A lid is needed for the side opening of a robot's forearm, behind which two servo motors and their plugs must stay dry in coolant splash at up to 45 °C. It closes a 60 × 60 mm window in a flat, faced aluminium pad of 105 × 90 mm with 10 mm corners; from the pad's centre the window reaches 34.5 mm toward the elbow and 25.5 mm toward the wrist, and a rubber gasket 1.2 mm thick, cut to the pad's outline, is to be squeezed to 1 mm between them. The pad has six M4 threads, which run through into the motors' room: two rows 78 mm apart, one along each long side, with 44 mm between threads and the middle one 0.5 mm from the pad's centre toward the elbow. Service staff take the lid off now and then, and 1,500 a year are wanted.

The lid carries no load but must press evenly on its gasket. A flat 3 mm sheet of plastic would bow between the screws, so the middle is raised into a shallow box, 18 mm high in all, which stiffens the flange round it.

A flame-retardant PBT is chosen for this cover over motors, and comes coloured from the mould, without painting. PC-ABS would shrink less, but the coolant's oils and amines crack it where it is under stress, as it is round the screws; PBT withstands them. The model has the finished sizes, and the mould is cut larger to allow for the shrinkage. At 1,500 a year a plain two-part mould pays: every wall is 3 mm, the sides have 1.2° of draft and there are no undercuts. The raised part's far edge is bevelled by 5 mm. A 1.5 mm radius at its foot eases the corner where the flange bends.

The flange follows the pad's outline. Six M4 screws pass it in two rows 78 mm apart, with 44 mm between screws. The short ends have none in the middle, so the gasket is pressed least there. The holes are drilled in a jig. They lead through the gasket into threads that open on the motors, so under a bare head coolant would creep in along the screw. Each of the six screws therefore has a bonded sealing washer for M4 under its head, 1 mm thick and at most 9 mm across so that it clears the radius at the box's foot. Washer, flange and squeezed gasket take 5 mm, so the screws are 12 mm long and reach 7 mm into the threads.

The model, in CadQuery:

```python
"""Forearm hatch, drawn where it sits on the robot.

The origin is the wrist's centre; y runs from the elbow toward the wrist, and the lid's outside looks to -x.
The centre of the pad's face is at (-82, -281.5, 0), and the lid's rim lies 1 mm off that face, at x = -83.
"""

import math
import cadquery as cq

SIDES = (1, -1)  # the two rows of screws, at +z and -z

DRAFT = 1.2
SLOPE = math.tan(math.radians(DRAFT))
CLEAR = {4: 4.5, 5: 5.5, 6: 6.6, 8: 9, 10: 11, 12: 13.5, 16: 18}
SHELL = 3  # wall of the moulded covers
GASKET_GAP = 1
JOINT = -226
EAR_OUT = 81
HATCH_LONG = JOINT - 3 + 334
HATCH_WIDE = 90
HATCH_CORNER = 10
HATCH_MIDDLE = -334 + HATCH_LONG / 2
HATCH_HIGH = 18
HATCH_SEAT = -EAR_OUT - 1  # faced for the gasket
HATCH_RIM = HATCH_SEAT - GASKET_GAP
HATCH_BOLTS = [(y, 39 * s) for y in (-326, -282, -238) for s in SIDES]  # each screw has a bonded sealing washer, at most 9 across

OUTWARD = cq.Plane(origin=(0, 0, 0), xDir=(0, 1, 0), normal=(-1, 0, 0))


def outline(x, by, corner):
    """The hatch's rounded rectangle at x, with its sides moved inward, as a sketch for the outward plane."""
    return (
        cq.Sketch()
        .rect(HATCH_LONG - 2 * by, HATCH_WIDE - 2 * by)
        .vertices()
        .fillet(corner)
        .moved(cq.Location((HATCH_MIDDLE, 0, -x)))
    )


def inset(corners, by):
    """An anticlockwise polygon with its sides moved inward."""
    moved = []
    for a, b, c in zip(corners[-1:] + corners[:-1], corners, corners[1:] + corners[:1]):
        m, n = (cq.Vector(p[1] - q[1], q[0] - p[0], 0).normalized() for p, q in ((a, b), (b, c)))
        step = (m + n) * (by / max(1 + m.dot(n), 0.01))
        moved.append((b[0] + step.x, b[1] + step.y))
    return moved


def cup(rim, end, bevel, wall=0):
    """A drafted cover with a bevelled, rounded end; with wall, the room inside it."""
    lean, ease = (rim - end - bevel) * SLOPE, min(bevel / 4, 5)
    side = [
        (rim + 9, -9 * SLOPE),
        (rim + 2 + wall, -(2 + wall) * SLOPE),
        (end + bevel + ease, lean - ease * SLOPE),
        (end + bevel - 0.7 * ease, lean + 0.7 * ease),
        (end + 0.7 * ease, lean + bevel - 0.7 * ease),
        (end, lean + bevel + ease),
        (end, 500),
    ]
    sections = [outline(at, 12 + by, HATCH_CORNER - wall) for at, by in inset(side, -wall)[1:-1]]
    return cq.Workplane(OUTWARD).placeSketch(*sections).loft(ruled=True)


# the cover and its flange, with a fillet where they meet
flange = (
    cq.Workplane(OUTWARD)
    .placeSketch(outline(HATCH_RIM, 0, HATCH_CORNER))
    .extrude(SHELL, taper=DRAFT)
)
flange_top = HATCH_RIM - SHELL
hatch = (
    cup(HATCH_RIM, HATCH_RIM - HATCH_HIGH, 5)
    .union(flange)
    .edges(
        cq.selectors.BoxSelector(
            (flange_top - 0.2, HATCH_MIDDLE - HATCH_LONG / 2 + 5, -HATCH_WIDE / 2 + 5),
            (flange_top + 0.2, HATCH_MIDDLE + HATCH_LONG / 2 - 5, HATCH_WIDE / 2 - 5),
            boundingbox=True,
        )
    )
    .fillet(SHELL / 2)
)

# the room inside, and all that stands past the rim
hatch = hatch.cut(cup(HATCH_RIM, HATCH_RIM - HATCH_HIGH, 5, SHELL))
trim = (
    cq.Workplane("YZ", origin=(HATCH_RIM, HATCH_MIDDLE, 0))
    .rect(HATCH_LONG + 180, HATCH_WIDE + 180)
    .extrude(100)
)
hatch = hatch.cut(trim)

# clearance holes for the screws
bolts = (
    cq.Workplane("YZ", origin=(flange_top, 0, 0))
    .pushPoints(HATCH_BOLTS)
    .circle(CLEAR[4] / 2)
    .extrude(SHELL)
)
result = hatch.cut(bolts)
```
